Each running wheel of a rail-mounted cutting gantry turns on a fixed 25 mm axle between two steel side plates. We need the piece that carries the axle from each plate to the wheel.

Measure from the plate's outer face. The plate is 10 mm thick and bored 56.4 mm. The opposite plate's outer face is 250 mm away, and the wheel, 60 mm wide, runs midway. It should keep about 0.6 mm of end play in all. Its two bearings lie flush with its sides. Their inner rings are 25 mm in the bore and 33.6 mm outside, their outer rings 52 mm; only the inner ring may be touched.

A wheel carries up to 10 kN, half on each side. The two bores must line up once the truck is welded. The hall is dusty. Quantity: 320 a year.

The boss has to reach 94.7 mm inward: half of 250 − 60 − 0.6. It is turned from S235, which welds to the plate without trouble.

A 56 mm spigot, 10 mm long, drops into the plate's bore and locates the boss for welding. Behind it the body steps up to 62 mm, so a shoulder rests on the plate's inner face and sets the reach. The bending moment is largest there: 5 kN at 92 mm, taken by the boss alone as a cantilever, gives 460 N m over 22.8 cm³, or 20 MPa. Toward the wheel the moment falls, and the body tapers to 44 mm.

The last 4 mm is a nose of 32 mm; even if the boss alone took the load there, 5 kN at 11.5 mm over 2.0 cm³ would be only 28 MPa. The nose meets the 33.6 mm inner ring and stays clear of the outer ring and the turning wheel. Welding pulls the bosses out of line, so the 25 mm bores of each pair are bored in line and reamed together afterwards. The boss is therefore turned with a 23 mm bore, which leaves 1 mm a side for finishing to 25 mm after welding; a bore turned to 25 mm at once would leave nothing to cut, and a pulled pair couldn't be trued. Both stresses above are for the finished bore.

CAD program (build123d, mm):

```python
"""Axle boss. From the side plate's outer face inward; its nose touches the bearing's inner ring only."""

from build123d import *

B6205 = (25, 52, 15)
TRUCK_W = 250
TRUCK_T = 10
WHEEL_W = 60
BOSS_D = 62
BOSS_SPIGOT = 56
BOSS_BODY = 30
BOSS_TIP = 44
BOSS_NOSE = 32
BOSS_STEP = 4
BORE_STOCK = 1  # a side; each welded pair is bored in line and reamed to the axle's 25
WHEEL_PLAY = 0.6  # between the welded bosses
BOSS_L = (TRUCK_W - WHEEL_W - WHEEL_PLAY) / 2


def outline(corners, plane=Plane.XY):
    """A polygon; a corner's third number is its radius."""
    with BuildSketch(plane) as sketch:
        Polygon(*[c[:2] for c in corners], align=None)
        for u, v, radius in (c for c in corners if len(c) > 2):
            fillet(sketch.vertices().sort_by_distance((u, v, 0))[0], radius)
    return sketch.sketch


def turned(profile, mode=Mode.ADD):
    """A profile of (radius, z) revolved about z."""
    return revolve(outline(profile, Plane.XZ), Axis.Z, mode=mode)


bore, spigot, body, nose = B6205[0] / 2 - BORE_STOCK, BOSS_SPIGOT / 2, BOSS_D / 2, BOSS_NOSE / 2
with BuildPart() as part:
    turned([(bore, 0), (spigot - 1, 0), (spigot, 1), (spigot, TRUCK_T), (body, TRUCK_T), (body, BOSS_BODY),
            (BOSS_TIP / 2, BOSS_L - BOSS_STEP), (nose, BOSS_L - BOSS_STEP), (nose, BOSS_L), (bore, BOSS_L)])

result = part.part
```
